Small switches, 18 x 14 x 12 mm, leave an assembly machine sideways at up to 0.2 m/s and must be turned down into a shaft; this piece closes the top and the far side of that chute between two flat side walls standing 32 mm apart. With the shaft's middle and the table's top as datum, the walls' edge starts at 46 mm on the machine's side and 247 mm up, runs level to 18 mm beyond the middle, slopes at 45 degrees to 30 mm beyond and 235 mm up, and then drops to 20 mm below the table. Twelve are made a year, for indoor use.

Top, slope and back follow one another round the side walls' edge, so one folded strip can replace three sheets and the welds between them.

The strip is 32 mm wide and fits between the walls. Its outer face is flush with their edges, which leaves a clean outside corner for the weld. The three flats are about 64, 17 and 255 mm long, joined by two bends of 45 degrees with an inner radius of 1.5 mm. Blunt bends leave no square pocket in which a switch could lodge.

DC01 sheet of 1.5 mm folds without cracking at that radius and is ample for parts of a few grams at 0.2 m/s. The blank is a plain rectangle, laser-cut, then folded; paint follows after welding.

The part in build123d (millimetres):

```python
"""Chute hood."""

from build123d import *

UP = (0, 0, 1)
RIGHT = (1, 0, 0)
REAR = (0, 1, 0)


def about(size, centre=0):
    return centre - size / 2, centre + size / 2


def outline(*corners):
    """A sketch through corners (u, v) or (u, v, radius)."""
    with BuildSketch() as sketch:
        Polygon(*[c[:2] for c in corners], align=None)
        for u, v, *radius in corners:
            if radius and radius[0]:
                fillet(sketch.vertices().sort_by_distance((u, v, 0))[0], radius[0])
    return sketch.sketch


def strip(points, thickness, radius):
    """The section of a bent sheet: the points lie on one face, the metal to the left of them."""
    ways = [(Vector(*b) - Vector(*a)).normalized() for a, b in zip(points, points[1:])]
    near, far = [], []
    for point, before, after in zip(points, ways[:1] + ways, ways + ways[-1:]):
        turn = before.cross(after).Z
        shift = Vector(-before.Y - after.Y, before.X + after.X) * (thickness / (1 + before.dot(after)))
        radii = (0, 0) if abs(turn) < 1e-6 else (radius + thickness, radius) if turn > 0 else (radius, radius + thickness)
        near.append((*point, radii[0]))
        far.append((point[0] + shift.X, point[1] + shift.Y, radii[1]))
    return outline(*near, *far[::-1])


def prism(sketch, axis, span, mode=Mode.ADD):
    """Extrudes a sketch over a span: along X it is drawn in (y, z), along Y in (x, z), along Z in (x, y)."""
    plane, way = {"X": (Plane.YZ, RIGHT), "Y": (Plane.XZ, REAR), "Z": (Plane.XY, UP)}[axis]
    extrude(Pos(Vector(way) * span[0]) * (plane * sketch), span[1] - span[0], dir=way, mode=mode)


SHEET = 1.5
BEND_R = 1.5
CHUTE_W = 60
CHUTE_D = 32
CHUTE_Z = (-20, 247)
CHUTE_BEVEL = 12
CHUTE_MOUTH = 46

half, (low, top) = CHUTE_W / 2, CHUTE_Z
with BuildPart() as part:
    prism(strip([(CHUTE_MOUTH, top), (CHUTE_BEVEL - half, top), (-half, top - CHUTE_BEVEL), (-half, low)], SHEET, BEND_R), "Y", about(CHUTE_D))

result = part.part
```
